Six air valves get piped and tested on the bench, then go into a control box as one unit. Design what carries them. Origin: middle of the box's back, at its lower edge; (across, up) in mm.

- Valve screws, M3 x 8 through 4.5 mm thick ears: (-20, 183), (16, 183), (23, 103), (67, 103), (23, 222), (67, 222), (-35, 112), (-5, 112), (30, 170), (66, 170), (11, 38), (47, 38).
- Tapped M3 holes in the box's back: (-61, 54), (-25, 46), (66, 28), (-25, 240), (68, 240).
- Heads of the M4 screws that hold the box up, 7 mm across and 4 mm high: (1, 65), (39, 65), (1, 145), (39, 145). They stay tight when the unit comes out.

Flat room: 76 mm to each side, from 3 to 265 mm up. The valves weigh about 0.5 kg together. Indoors, 60 a year.

A flat plate does this, laser-cut in 6061, which is light and needs no coating indoors. Its thickness comes from the screws: an M3 x 8 through a 4.5 mm ear reaches 3.5 mm down, so 4 mm of plate takes the whole thread and no tip touches the box. It also equals the height of the M4 heads, which then lie level with the surface under the valves.

The outline is 148 x 228 mm, from 20 to 248 mm up, with 2 mm free at each side. The twelve valve holes are drilled and tapped after cutting. Five 3.4 mm holes take the tray's own screws. Four 9 mm holes pass over the M4 heads with 1 mm all round, so the tray lifts straight out while the box stays up. Two windows, 32 x 92 and 18 x 60 mm, where no valve sits, save about 43 g.

The model, in build123d:

```python
"""Valve tray."""

from build123d import *

M3 = (3, 0.5)
M4 = (4, 0.7)
M5 = (5, 0.8)
M6 = (6, 1)
M8 = (8, 1.25)
clearance = {M3: 3.4, M4: 4.5, M5: 5.5, M6: 6.6, M8: 9}
box_y, box_z = -20, 264
tray_t, tray_w, tray_h, tray_v = 4, 148, 228, 134
tray_windows = [((-50, 182), (32, 92)), ((-57, 95), (18, 60))]  # (u, v) and size
tray_bolts, tray_head_hole = [(-61, 54), (-25, 46), (66, 28), (-25, 240), (68, 240)], 9
clamp_levels, clamp_bolt_y = (329, 409), 19
valve_ear = 10
valves = {
    "Air distributor": ((-2, 183), (26, 56, 26), {"grip": (0, 15, 8), "lift": (0, -1, 8), "button": (-6, -18, 4), "blow": (6, -18, 4)}),
    "Grip valve": ((45, 103), (34, 66, 22), {"P": (8, 8, 8), "A": (8, -10, 8), "B": (-8, -2, 8), "set": (-8, -26, 4), "reset": (-8, 14, 4), "tell": (-8, 26, 4)}),
    "Vacuum valve": ((45, 222), (34, 50, 22), {"P": (8, 15, 8), "A": (8, -3, 8), "sense": (8, -19, 4), "gauge": (-10, 4, 4), "tell": (-10, -8, 4)}),
    "Shuttle valve": ((-20, 112), (20, 52, 20), {"X": (0, -8, 8), "Y": (0, 14, 8)}),
    "Load guard": ((48, 170), (26, 34, 20), {"P": (-6, -10, 4), "A": (6, 0, 4), "B": (6, -10, 4), "pilot": (-6, 10, 4)}),
    "Blow-off valve": ((29, 38), (26, 30, 18), {"P": (0, 8, 4), "A": (7, -4, 4), "pilot": (-7, -4, 4)}),
}
box_bolts = [(y - box_y, z - box_z) for z in clamp_levels for y in (-clamp_bolt_y, clamp_bolt_y)]
valve_bolts = [(u + side * (size[0] + valve_ear) / 2, v) for (u, v), size, _ in valves.values() for side in (-1, 1)]

with BuildPart() as part:
    with BuildSketch():
        with Locations((0, tray_v)):
            RectangleRounded(tray_w, tray_h, 4)
        for centre, size in tray_windows:
            with Locations(centre):
                RectangleRounded(*size, 4, mode=Mode.SUBTRACT)
    extrude(amount=tray_t)
    # It lifts off over the heads of the M4 screws, and the box stays up
    with Locations(*box_bolts):
        Hole(tray_head_hole / 2)
    with Locations(*tray_bolts):
        Hole(clearance[M3] / 2)
    with Locations(*valve_bolts):
        Hole(M3[0] / 2)

result = part.part
```
